Grippers bolt to the end of our 5 kg robot arm through this part. Customers swap them often and bring their own screws.

Tool side: ISO 9409-1-40-4-M6, so 50 mm outside, a centring recess 25 mm wide and 6 deep, four M6 on a 40 mm circle and a 6 mm dowel hole on the same circle.

Robot side, from the reducer's output face as datum: the face is 31 mm across with an 11 mm centring bore and six M4 threads on a 23 mm circle. Round it stand twelve fixed screw heads, 4.5 mm wide on a 47.5 mm circle, up to 1.5 mm above the datum. They don't turn with the output, and no customer's screw may ever reach them.

The tool face may lie up to 15 mm from the datum. Peak torque is 18 N m. The air holds oil mist, and we need 200 a year. The face also needs a mark for zero.

Frequent tool changes wear threads and centring, so this is C45, turned, drilled, tumbled and blackened.

A 31 mm hub, 2 mm high, lifts the 50 mm rim over the standing heads with 0.5 mm to spare. A 10.97 mm spigot centres it in the output.

The tool face is 13 mm from the datum. The M6 threads are blind and 8 deep; their core holes end at 9.6, which leaves 1.4 mm of rim below. That holds only with a flat floor: the point of a common 118° drill is 1.5 mm long and would break through. So the drill stops with its tip at 9.6, and a 5 mm end mill cuts the floor flat at that depth. The dowel hole is 7 deep. No tool screw can come through.

Six low-head M4 screws are sunk flush with the recess floor. Their 7.5 mm seats cut the recess wall and leave six lands, so a tool centres on these or on the rim. At 18 N m each screw needs 18 / 0.0115 / 6 / 0.15 = 1.7 kN of clamping, which an M4 gives.

A notch in the rim, 3 mm wide and 2 deep, marks zero.

The part in build123d (millimetres):

```python
"""Tool flange."""

import math
from dataclasses import dataclass
from build123d import *

FIT = 0.03
LEAD_IN = 0.5
PITCH = {3: 0.5, 4: 0.7, 5: 0.8, 6: 1, 8: 1.25, 10: 1.5, 12: 1}  # the last is a fine thread
CLEARANCE = {3: 3.4, 4: 4.5, 5: 5.5, 6: 6.6, 8: 9, 10: 11, 12: 13.5}
COUNTERBORE = {3: 6.5, 4: 7.5, 5: 9.5, 6: 11, 8: 15, 12: 20}
MARK, MARK_DEPTH = (3, 7), 2  # width and length, then depth; at zero the notch is in line with one like it in the neck under the reducer
NECK_D = 72
NECK_Z = (34, 61)
TOOL_D, TOOL_PCD, TOOL_SCREW, TOOL_RECESS, TOOL_DOWEL, TOOL_T, TOOL_HUB_T = 50, 40, 6, (25, 6), 6, 13, 2
TOOL_THREAD, TOOL_DOWEL_DEPTH = 8, 7  # a tool's screws and dowel enter so far at most
LOW_HEAD, J6_MARK_ANGLE = 2.8, 30  # DIN 7984 M4


@dataclass(frozen=True)
class CupUnit:
    """Housed strain wave reducer. The flange's motor face is z = 0 and the output looks up."""
    pitch_d: float
    flange: tuple  # diameter and height, like the next three
    body: tuple
    output: tuple
    pilot: tuple
    pcd: float
    screw: int
    screws: int
    out_pcd: float
    out_screw: int
    out_angles: tuple
    bore: float
    hub: tuple  # diameter, from, to
    cup_z: float  # the cup's floor
    ring: tuple  # O-rings behind the flange and on the output
    out_ring: tuple


UNIT_14 = CupUnit(35.6, (73, 7), (56, 26), (31, 27), (38, 2), 65, 4, 6, 23, 4,
                  tuple(range(30, 360, 60)), 11, (14, -4, 13.5), 16, (45, 1.5), (13, 1))
DOWN = (Align.CENTER, Align.CENTER, Align.MAX)


def outline(corners, plane=Plane.XY):
    """A closed polygon. A third number on a corner rounds it."""
    with BuildSketch() as sketch:
        Polygon(*[corner[:2] for corner in corners], align=None)
        for x, y, radius in [corner for corner in corners if len(corner) == 3]:
            fillet(sketch.vertices().sort_by_distance((x, y, 0))[0], radius)
    face = sketch.sketch.face()
    return plane * (face if face.normal_at().Z > 0 else -face)


def profile(*corners):
    """The half section of a round piece as (radius, z), from corners (diameter, z). A third number chamfers a corner."""
    points, out = [Vector(corner[0] / 2, corner[1]) for corner in corners], []
    for k, corner in enumerate(corners):
        if len(corner) == 3:
            out += [points[k] + (other - points[k]).normalized() * corner[2] for other in (points[k - 1], points[(k + 1) % len(points)])]
        else:
            out.append(points[k])
    return [(round(point.X, 4), round(point.Y, 4)) for point in out]


def turn(points, place=Location(), mode=Mode.ADD):
    """Revolves a half section about the z of place."""
    revolve(place * outline(points, Plane.XZ), Axis(place), mode=mode)


def notch(place):
    """Cuts a zero mark across an edge, along the x of place."""
    extrude(place * key_outline(MARK), -MARK_DEPTH, mode=Mode.SUBTRACT)


def polar(radius, angle):
    return radius * math.cos(math.radians(angle)), radius * math.sin(math.radians(angle))


def spots(face, points):
    """Places on a face, whose z points out of the metal."""
    return [face * Pos(x, y) for x, y in points]


def circle(face, pcd, count, start=0):
    return spots(face, [polar(pcd / 2, start + 360 * k / count) for k in range(count)])


@dataclass(frozen=True)
class Holes:
    """Like holes: the piece is cut by them, the programs drill them and the screws stand in them."""
    kind: str  # drill, ream or tap
    places: list
    d: float
    depth: float
    through: bool = True
    counterbore: tuple = None  # diameter, depth
    countersink: float = None
    run_out: float = 3  # pitches of core hole under a blind thread

    @property
    def core(self):
        """Diameter and depth of the drill that goes before a tap or a reamer."""
        if self.kind == "ream":
            return round(self.d - 0.2, 1), self.depth + 0.6
        return round(self.d - PITCH[self.d] + 0.01, 1), self.depth + (0 if self.through else self.run_out * PITCH[self.d])


def tapped(places, d, depth, through=False, **more):
    return Holes("tap", places, d, depth, through, **more)


def clearance(places, screw, depth, sunk=0):
    """Through holes for a screw, its head sunk so deep."""
    return Holes("drill", places, CLEARANCE[screw], depth, counterbore=(COUNTERBORE[screw], sunk) if sunk else None)


def drill(*patterns):
    for holes in patterns:
        with Locations(*holes.places):
            Cylinder(holes.d / 2, holes.depth, align=DOWN, mode=Mode.SUBTRACT)
            if holes.kind != "drill" and not holes.through:
                Cylinder(holes.core[0] / 2, holes.core[1], align=DOWN, mode=Mode.SUBTRACT)
            if holes.counterbore:
                Cylinder(holes.counterbore[0] / 2, holes.counterbore[1], align=DOWN, mode=Mode.SUBTRACT)
            if holes.countersink:
                Cone(0, holes.countersink / 2, holes.countersink / 2, align=DOWN, mode=Mode.SUBTRACT)


def level(z):
    return Pos(0, 0, z)


def output_places(unit, face):
    return spots(face, [polar(unit.out_pcd / 2, angle) for angle in unit.out_angles])


J6_DRIVE_Z = NECK_Z[1]
NECK_MARK, TOOL_MARK = (Rot(0, 0, J6_MARK_ANGLE) * Pos(d / 2, 0, z) for d, z in ((NECK_D, J6_DRIVE_Z), (TOOL_D, TOOL_T)))


def marked_piece(points, mark, *patterns):
    with BuildPart() as piece:
        turn(points)
        notch(mark)
        drill(*patterns)
    return piece.part


TOOL_FLOOR = TOOL_T - TOOL_RECESS[1]
TOOL_PROFILE = profile((0, -2), (UNIT_14.bore - FIT, -2, 0.3), (UNIT_14.bore - FIT, 0), (UNIT_14.output[0], 0, 0.3), (UNIT_14.output[0], TOOL_HUB_T),
                       (TOOL_D, TOOL_HUB_T, 0.3), (TOOL_D, TOOL_T, LEAD_IN), (TOOL_RECESS[0], TOOL_T, 0.3), (TOOL_RECESS[0], TOOL_FLOOR),
                       (0, TOOL_FLOOR))
TOOL_BOLTS = clearance(output_places(UNIT_14, level(TOOL_T)), UNIT_14.out_screw, TOOL_T, sunk=TOOL_RECESS[1] + LOW_HEAD)
TOOL_TAPS = tapped(circle(level(TOOL_T), TOOL_PCD, 4, 45), TOOL_SCREW, TOOL_THREAD, run_out=1.6)
TOOL_PIN = Holes("ream", circle(level(TOOL_T), TOOL_PCD, 1), TOOL_DOWEL, TOOL_DOWEL_DEPTH, through=False)
TOOL_HOLES = (TOOL_BOLTS, TOOL_TAPS, TOOL_PIN)


def key_outline(key):
    with BuildSketch() as sketch:
        SlotOverall(key[1], key[0])
    return sketch.sketch


result = marked_piece(TOOL_PROFILE, TOOL_MARK, *TOOL_HOLES)
```
